The back of this cabinet is on view in showrooms, and we need a filling for its lowest field, 60 a year. The field is 1,259 mm wide between the sides and 267 mm high between two rails.

All four neighbours have grooves 8 mm wide, centred 19 mm in from the cabinet's back face. They are 6 mm deep in the sides and in the lower rail, and 15 mm deep in the upper rail. Inside the cabinet, other parts start 11 mm in front of the groove's centre.

The filling carries only itself, but must keep dust out and never rattle loose, split or show a gap. Room air runs from 30 to 65% humidity, which takes wood from about 6 to 12% moisture. It must sand and refinish like the solid wood around it.

Solid teak matches the frame, but it moves. With the grain level, almost all the movement is in the height: 283 mm x 0.19% x 6 = 3.2 mm from driest to dampest. So the panel is never glued. It stands in the lower groove, enters the upper one by 10 mm and has 5 mm of room above. Along the grain 0.5 mm at each end is enough, which makes it 1,270 mm long.

A tongue 7.6 mm thick runs all round and slides in the 8 mm grooves. At the head this flat is 15 mm wide, as deep as the groove, so the panel can rise all the way without its bevel wedging in the rail.

From the tongue a 30 mm bevel rises to a field 14 mm thick. The bevel is on the outer face only, so the edge-glued blank is routed from one side and the inside stays flat.

CAD program (OpenSCAD, mm):

```openscad
// Lower panel, drawn lying on its inside face: x runs along the grain from the middle, y up from the lower edge, z out toward the cabinet's back.

$fn = 96;

OVERALL_W = 1321;
PLINTH_T = 15;
WIDTH = OVERALL_W - 2 * PLINTH_T;
SIDE = 16;
INSIDE = WIDTH - 2 * SIDE;
FOOT_H = 28;
BEVEL = 30;
PANEL_T = 14;  // thickness of the panels
GROOVE = 8;
FIT = 0.2;
TONGUE = GROOVE - 2 * FIT;
HEAD_GROOVE = 15;
FOOT_GROOVE = 6;
SIDE_GROOVE = 6;
// a panel's room across its grain, and at each end
SWELL = 5;
END_PLAY = 0.5;
BACK_BOTTOM_H = 80;
NARROW_Z = 375;
PANEL_HEAD = NARROW_Z + HEAD_GROOVE - SWELL;
PANEL_FOOT = FOOT_H + BACK_BOTTOM_H - FOOT_GROOVE;
eps = 0.01;

// A raised field whose bevel runs on down into the tongue by eps.
module field(length, width) {
    rise = PANEL_T - TONGUE;
    spread = BEVEL * eps / rise;
    base = [length + 2 * spread, width + 2 * spread];
    top = [length - 2 * BEVEL, width - 2 * BEVEL];
    translate([0, 0, -eps])
        linear_extrude(height = rise + eps, scale = [top[0] / base[0], top[1] / base[1]])
            square(base, center = true);
}

// A flat tongue, as wide at the ends, foot and head as the groove is deep, and a bevel that rises from it to the field.
module panel(length, width, ends, foot, head) {
    union() {
        translate([-length / 2, 0, 0])
            cube([length, width, TONGUE]);
        translate([0, (width + foot - head) / 2, TONGUE])
            field(length - 2 * ends, width - foot - head);
    }
}

bay = INSIDE;
width = PANEL_HEAD - PANEL_FOOT;
foot = FOOT_GROOVE;
head = HEAD_GROOVE;

panel(bay + 2 * (SIDE_GROOVE - END_PLAY), width, SIDE_GROOVE, foot, head);
```
